Each of a hi-hat stand's three legs is made of two mirrored halves; you have the left one, 60,000 a year. Datum: the top pivot, with x running down the leg, which stands 36° from vertical.

- At x 0 the pair straddles a 3.2 mm lug, at x 157 a 3.04 mm brace. Both turn on 4 mm rivets that grip 9.5 mm over the pair.
- The leg ends at x 391, 24 mm to the side that makes its lower part steeper. That part is only 12° from vertical.
- There both halves lie together in a rubber boot, whose pocket is 11.3 × 5.4 mm and 38 deep. It should squeeze them.

Set down on one leg, the stand puts 50 N upwards on the foot, 120 mm out from the brace pivot. The legs are in plain sight and get sweaty hands.

The boot sets the section. Two strips 12 wide and 3.04 thick are 0.7 larger than its pocket each way, so it grips.

On edge, the pair takes the 50 N well: 50 × 120 = 6 N·m on 140 mm³ at the rivet hole is 43 MPa, low for mild steel S235.

At both pivots the strip's inner face runs 1.7 from the leg's middle plane. That leaves 3.4 mm for lug and brace, and fills the 9.5 grip. Between the joints it bows out until that face is 11 away, and near the foot it comes in to touch its partner. The outline turns 24° at x 338, so the last 58 mm run more steeply down into the boot.

A progressive die pierces, trims and forms it. The bends have a 6 mm inside radius and stay over 10 mm clear of the 4.2 mm holes. Polish and chrome finish it.

The part in CadQuery (millimetres):

```python
"""Left strip."""

import math

import cadquery as cq

SPLAY = 36
FOOT_TILT = 12
STRIP_W, STRIP_T, STRIP_BEND_R, RIVET_HOLE, RIVET_GRIP = 12, 3.04, 6, 4.2, 9.5
KNEE_S, KINK_S, SHIN = 157, 338, 58  # along the leg from its top pivot; the shin ends in the foot
NEAR, BOW = (RIVET_GRIP - STRIP_T) / 2, 12.5  # a strip's middle from the leg's middle plane
LEG_BENDS = [(20, NEAR), (46, BOW), (116, BOW), (142, NEAR), (172, NEAR), (196, BOW), (294, BOW), (330, STRIP_T / 2)]


def strip_outline(shorter=0):
    """A leg strip seen from its side, its top pivot at the origin."""
    kink, turn = KINK_S - shorter, math.radians(SPLAY - FOOT_TILT)
    half = STRIP_W / 2
    miter = half * math.tan(turn / 2)
    end_x, end_y = kink + SHIN * math.cos(turn), SHIN * math.sin(turn)
    side_x, side_y = -half * math.sin(turn), half * math.cos(turn)
    corners = [
        (-half, -half),
        (kink + miter, -half),
        (end_x - side_x, end_y - side_y),
        (end_x + side_x, end_y + side_y),
        (kink - miter, half),
        (-half, half),
    ]
    radii = [half - 0.1, 20 + half, 2, 2, 20 - half, half - 0.1]
    outline = cq.Workplane("XY").polyline(corners).close().extrude(2 * BOW, both=True)
    for (x, y), radius in zip(corners, radii):
        outline = outline.edges(cq.selectors.NearestToPointSelector((x, y, 0))).fillet(radius)
    return outline


# The strip's middle line, closed by a loop well outside the outline
loop = [
    (-2 * STRIP_W, NEAR),
    *LEG_BENDS,
    (KINK_S + 2 * SHIN, STRIP_T / 2),
    (KINK_S + 2 * SHIN, -SHIN),
    (-2 * STRIP_W, -SHIN),
]
face = cq.Face.makeFromWires(cq.Wire.makePolygon([cq.Vector(x, 0, z) for x, z in loop], close=True))
middle = face.fillet2D(STRIP_BEND_R + STRIP_T / 2, face.Vertices()).outerWire()

strip = (
    cq.Workplane("XZ")
    .newObject(middle.offset2D(STRIP_T / 2) + middle.offset2D(-STRIP_T / 2))
    .toPending()
    .extrude(SHIN, both=True)
    .intersect(strip_outline())
)
rivet_holes = (
    cq.Workplane("XY")
    .pushPoints([(0, 0), (KNEE_S, 0)])
    .circle(RIVET_HOLE / 2)
    .extrude(2 * BOW, both=True)
)

result = strip.cut(rivet_holes)
```
